- Thumb lever on the left of a truck's control head; it sets speed and direction.
- Datum: the throttle shaft's axis, at the shoulder where its square end begins.
- The shaft end is 6 mm square, 25.5 mm long, tapers at 0.6° per side and has an M3 thread in its tip.
- The head's side wall lies about 3 mm inboard of the shoulder.
- The head's hand grip, an oval of 28 x 27 mm, runs outward past the lever's lower edge. Its axis is parallel to the shaft's, at x = 17, y = -24 in the program.
- The lever turns 25° each way; a spring in the head centres it.
- Load: a 50 N push at the rim. Gloved thumbs, all day.
- It must stay tight on the shaft, yet be replaceable from outside.
- It should be red and have no sharp edges.
- 200 a year.

A thumb needs a broad, light shape and the shaft needs a close square socket. Moulding gives both in one piece, and ABS takes knocks and is coloured through, so scratches stay red. At 200 a year the tool must be simple: everything draws along the shaft, without slides.

The lever is a hollow cap, 28 mm deep with 2.5 mm walls. Its outline is a rounded four-cornered leaf that reaches about 33 mm from the shaft and clears the grip by about 1.5 mm at full turn. The outside has 2° of draft and a 4 mm rounded rim. The outer edge of the open end stands clear where the lever overhangs the head, and would be sharp if left square, so it has a 0.5 mm radius. The tool parts at the top of this radius and still needs no slides.

Inside, a square post holds the socket. It follows the shaft's 0.6° taper with 0.075 mm of play on each side, and the M3 screw clamps the end wall against the shaft's tip. A push of 50 N at 33 mm is 1.65 N m. With the screw out, a forked wedge in the 3 mm gap between head and lever pushes it off.

In a plain socket the play would let the lever rock about 1.5° each way, 0.8 mm at the rim, and the screw could not stop that: the 400 N or so that ABS bears under its head gives only about 0.3 N m of friction. So each face of the socket has two crush ribs along the shaft, one beside each corner, 0.1 mm high and 0.5 mm wide. They fill the play and bite on the shaft by 0.025 mm. A full push loads four of them, 25.5 mm long and 2.3 mm off the middle, with about 14 MPa, which ABS bears. Because of the taper they touch the shaft only over the last 2.4 mm, so the lever is pressed home over that distance, and is free once pushed back as far. New ribs grip with roughly 25 MPa on 102 mm², or 2.5 kN, and at a friction of 0.3 it takes up to about 0.8 kN to slide the lever. That is too much for a hand or the screw, so it goes on in a press, with the shaft's far end held so that the head is not loaded. In the tool they are grooves in the core, easily deepened if the first levers sit loose.

The part in CadQuery (millimetres):

```python
"""Left butterfly."""

import cadquery as cq

CLEARANCE = {3: 3.4, 4: 4.5, 5: 5.5, 6: 6.6, 8: 9, 10: 11, 12: 13.5, 16: 17.5}
KNOB_WALL = 2.5
DRAFT = 1
SOCKET_DRAFT = 0.6
CRUSH_RIB = (0.5, 2.3, 0.025)  # width, distance from the socket's middle, bite on the shaft
OPEN_EDGE = 0.5  # radius round the open end
THROTTLE_SQUARE = 6
BUTTERFLY_W = 28
BUTTERFLY = [(-30, -30, 7), (11, -9, 9), (14, 26, 7), (-20, 14, 14)]


def outline(corners):
    """A polygon; a third number rounds that corner."""
    wire = cq.Wire.makePolygon([cq.Vector(x, y, 0) for x, y, _ in corners], close=True)
    for x, y, radius in corners:
        corner = cq.Workplane(obj=wire).vertices(cq.NearestToPointSelector((x, y, 0)))
        wire = wire.fillet2D(radius, corner.vals())
    return wire


def knob(body, square, height):
    """A hollow cap with a square socket for its shaft."""
    post = cq.Sketch().rect(square + 3, square + 3).vertices().fillet(1.5)
    socket = (
        cq.Workplane("XY")
        .rect(square + 0.15, square + 0.15)
        .extrude(height - KNOB_WALL, taper=SOCKET_DRAFT)
    )
    return (
        body()
        .cut(body(KNOB_WALL))
        .union(cq.Workplane("XY").placeSketch(post).extrude(height - 1, taper=-DRAFT))
        .cut(socket)
    )


def butterfly_body(wall=0):
    """The throttle rocker; z is its shaft."""
    profile = cq.Workplane("XY").add(outline(BUTTERFLY)).toPending()
    if wall:
        profile = profile.offset2D(-wall)
    body = profile.extrude(BUTTERFLY_W - wall, taper=2 * DRAFT)
    body = body.faces(">Z").edges().fillet(4 - wall)
    if not wall:
        body = body.faces("<Z").edges().fillet(OPEN_EDGE)
    return body


def make_right_butterfly():
    """Crush ribs in its socket take up the play on the shaft."""
    (width, out, bite), depth = CRUSH_RIB, BUTTERFLY_W - KNOB_WALL
    across, between = THROTTLE_SQUARE + 1, THROTTLE_SQUARE - 2 * bite

    # bars across the socket; the cut after them leaves only their ends, the ribs
    bars_x = cq.Workplane("XY").pushPoints([(0, out), (0, -out)]).rect(across, width).extrude(depth)
    bars_y = cq.Workplane("XY").pushPoints([(out, 0), (-out, 0)]).rect(width, across).extrude(depth)
    shaft = cq.Workplane("XY").rect(between, between).extrude(depth, taper=SOCKET_DRAFT)
    screw = cq.Workplane("XY").workplane(offset=depth).circle(CLEARANCE[3] / 2).extrude(KNOB_WALL)

    return (
        knob(butterfly_body, THROTTLE_SQUARE, BUTTERFLY_W)
        .union(bars_x)
        .union(bars_y)
        .cut(shaft)
        .cut(screw)
    )


result = make_right_butterfly().mirror("XY")
```
